Each wheel of a small cleaning robot is driven by a motor through a worm stage. Design the worm.

- It sits on a motor shaft of 2 mm, knurled to 2.02, with its middle level with the wheel's axis.
- It drives an acetal wheel: 20 teeth, module 1, 4 mm wide, right-handed, 20 degree pressure angle. The shafts cross at 90 degrees, 15 mm apart.
- Ratio 20:1.
- With the motor off, the wheel must not be able to turn it.
- 8,100 rpm; 2.3 mN·m running, 8.3 at the current limit.
- Room: radius 6.4 mm, from 8.5 mm on one side of the wheel's axis to 15 on the motor's side.
- Greased once for life. 200,000 a year.

A ratio of 20 on 20 teeth means a single start. The centre distance leaves a pitch diameter of 10 mm, so the lead angle is atan(1/10) = 5.7 degrees. Greased brass on acetal has a friction of about 0.09, which on 20 degree flanks holds up to atan(0.09/cos 20°) = 5.5 degrees. So the worm as drawn misses the lock by 0.2 degrees, and the wheel can drive it back unless the motor holds it. A flatter lead needs a thicker worm, and the room leaves only 0.4 mm round this one.

At the current limit the motor puts 8.3 × 20 × 0.51 = 84 mN·m on the wheel. The same load from the wheel's side brings 84 × 5/10 × tan 0.24° = 0.18 mN·m back to the shaft. Before the worm is made, the motor's specification must ask for a detent torque of at least 0.5 mN·m with the current off. That holds down to a friction of 0.083 and no further: at 0.05, which a slippery grease can reach on acetal, 84 × 5/10 × tan 2.66° = 2 mN·m comes back. So the grease must be chosen on a greased worm and wheel with this motor: with 84 mN·m on the wheel and the current off, the worm must stand still.

I turn it from free-cutting brass. It carries the heat of 8,100 rpm away from the mesh better than plastic would, and the thread comes off the bar finished. The bore is 2.0 mm, pressed on the knurl, with a 0.2 mm lead-in at one end.

It is 12 mm long. Both ends are chamfered at 45 degrees to just under the root, so no thin feather of thread is left to break off into the gears. That leaves 7.3 mm of full thread, and contact needs 2 × 1/tan 20° = 5.5 mm. The groove is cut 0.14 mm wide of nominal for backlash, since the acetal swells and warms.

CAD program (CadQuery, mm):

```python
"""Drive worm."""

import math
import cadquery as cq

DRIVE_WORM = dict(module=1, pitch_d=10, length=12)
WORM_BACKLASH = 0.14
MOTOR_SHAFT_D = 2
WORM_LEAD_IN = 0.2
WORM_RELIEF = 0.1  # both ends of a worm are chamfered at 45 degrees to this far under the root


def tan(angle):
    return math.tan(math.radians(angle))


def worm_groove(module, pitch_d):
    """Half widths of the groove at its root and at the tip, with both radii."""
    root_r, tip_r = pitch_d / 2 - 1.25 * module, pitch_d / 2 + module
    half = (math.pi / 4 + WORM_BACKLASH / 2) * module
    return root_r, half - 1.25 * module * tan(20), tip_r, half + module * tan(20)


def worm(module, pitch_d, length):
    """One right-handed start; at z = 0 its thread stands at +x."""
    lead = math.pi * module
    root_r, root_half, tip_r, tip_half = worm_groove(module, pitch_d)
    over, bore, end, face_r = 0.1 * module, MOTOR_SHAFT_D / 2, length / 2, root_r - WORM_RELIEF
    crest = end - (tip_r - face_r)
    turn = (
        cq.Workplane("XZ")
        .polyline([
            (root_r, -root_half),
            (tip_r + over, -tip_half - over * tan(20)),
            (tip_r + over, tip_half + over * tan(20)),
            (root_r, root_half),
        ])
        .close()
        .sweep(cq.Wire.makeHelix(lead, lead, pitch_d / 2), isFrenet=True)
    )
    turns = math.ceil(length / lead / 2 + 0.5)
    screw = (
        cq.Workplane("XZ")
        .polyline([
            (bore, WORM_LEAD_IN - end),
            (bore + WORM_LEAD_IN, -end),
            (face_r, -end),
            (tip_r, -crest),
            (tip_r, crest),
            (face_r, end),
            (bore, end),
        ])
        .close()
        .revolve(360, (0, 0, 0), (0, 1, 0))
        .rotate((0, 0, 0), (0, 0, 1), 77)
    )
    for k in range(-turns - 1, turns):
        screw = screw.cut(turn.translate((0, 0, (k + 0.5) * lead)))
    return screw


result = worm(**DRIVE_WORM)
```
